Design the plate that gathers 2,450 A DC from the top of an electrolyzer stack and leads it forward to the plant's busbars, which end in pairs of M10 holes 40 mm apart. It lies on a 684 mm square titanium sheet that delivers the current over a 547 mm square, and under an insulator 710 mm square and an earthed steel plate 700 mm square. From the centre (x right, y rear), 32 mm fluid bushes pass at x = ±58.5, ±175.5 and ±292.5 on y = ±294, and at (±289, ±117). Their end seals allow the thickness to vary by only ±0.05 mm. Forty-four 20 mm sleeves pass at 58.5 mm pitch round a 643.5 mm square, and 20 mm guide pins at (-234, -321.75) and (117, 321.75). There is room for 740 mm across and 500 mm forward of the centre; the stack runs at up to 80 °C, and we build 50 a year.

The current enters all over the window and leaves at one edge, so the plate is copper ETP with a 560 mm wide tab in front. It is cut by laser from 10 mm plate and skimmed to 9.5, because its thickness sets the squeeze of the bushes' seals. Nickel plating keeps the contact faces from oxidising.

The copper is narrowest in line with the tab between the front sleeve holes: 560 less ten 21 mm holes and a pin hole leaves 330 mm, and 2,450 / (330 × 9.5) is 0.8 A/mm². Across the window the drop at 80 °C is about 0.19 A/mm² × 547 mm × 0.000021 Ω·mm = 2 mV, so the cell below is fed evenly.

Five pairs of 11 mm holes take 490 A each. The nearer row is 388 mm from the centre, which leaves 28 mm between a 20 mm washer and the earthed plate. The bush holes are 32.5 mm, the sleeve holes 21 and the pin holes 20.3.

The model, in CadQuery:

```python
"""Upper collector."""

import cadquery as cq

BOLTS_A_SIDE, BOLT_PITCH = 12, 58.5
BOLT_RING = (BOLTS_A_SIDE - 1) * BOLT_PITCH / 2
SLEEVE_HOLE = 21
UPPER_COLLECTOR_T = 9.5
TAB_W, TAB_REACH, TAB_R, TAB_ROOT_R = 560, 455, 25, 10
TAB_HOLE, TAB_PAIRS, TAB_PITCH, TAB_ROWS, TAB_HOLE_Y = 11, 5, 111, 40, 408  # busbars or lugs on M10 bolts
CELL_W = 684
CELL_R = 20
PIN_HOLE = 20.3
WATER_MANIFOLD = 294
WATER_SLOTS = 6
GAS_MANIFOLD = 289
PORT_PITCH, GAS_PORT_Y = 2 * BOLT_PITCH, 2 * BOLT_PITCH
BUSH_HOLE = 32.5


def row(count, pitch, about=(0,)):
    """Evenly spaced places about each of the given middles."""
    return [middle + (i - (count - 1) / 2) * pitch for middle in about for i in range(count)]


BOLT_ROW = row(BOLTS_A_SIDE, BOLT_PITCH)
BOLTS = [(x, y) for y in BOLT_ROW for x in BOLT_ROW if BOLT_RING in (abs(x), abs(y))]
PINS = [(-4 * BOLT_PITCH, -BOLT_RING), (2 * BOLT_PITCH, BOLT_RING)]  # the layers go on one way only
TAB_HOLES = [(x, y) for x in row(TAB_PAIRS, TAB_PITCH) for y in row(2, TAB_ROWS, [-TAB_HOLE_Y])]
WATER_PORT_X = row(WATER_SLOTS, PORT_PITCH)
GAS_SLOT_Y = (-GAS_PORT_Y, GAS_PORT_Y)
RISERS = [(x, side * WATER_MANIFOLD) for side in (-1, 1) for x in WATER_PORT_X] + [
    (side * GAS_MANIFOLD, y) for side in (1, -1) for y in GAS_SLOT_Y]

thickness = UPPER_COLLECTOR_T
risers = BUSH_HOLE

tab = (
    cq.Workplane("XY")
    .center(0, -TAB_REACH / 2)
    .rect(TAB_W, TAB_REACH)
    .extrude(thickness)
    .edges("|Z and <Y")
    .fillet(TAB_R)
)

tab_roots = cq.selectors.BoxSelector(
    (-TAB_W / 2 - 1, -CELL_W / 2 - 1, 0),
    (TAB_W / 2 + 1, -CELL_W / 2 + 1, thickness),
)

plate = (
    cq.Workplane("XY")
    .rect(CELL_W, CELL_W)
    .extrude(thickness)
    .edges("|Z")
    .fillet(CELL_R)
    .union(tab)
    .edges(tab_roots)
    .fillet(TAB_ROOT_R)
)

result = (
    plate.faces(">Z")
    .workplane(origin=(0, 0, 0))
    .pushPoints(BOLTS)
    .hole(SLEEVE_HOLE)
    .pushPoints(PINS)
    .hole(PIN_HOLE)
    .pushPoints(RISERS)
    .hole(risers)
    .pushPoints(TAB_HOLES)
    .hole(TAB_HOLE)
)
```
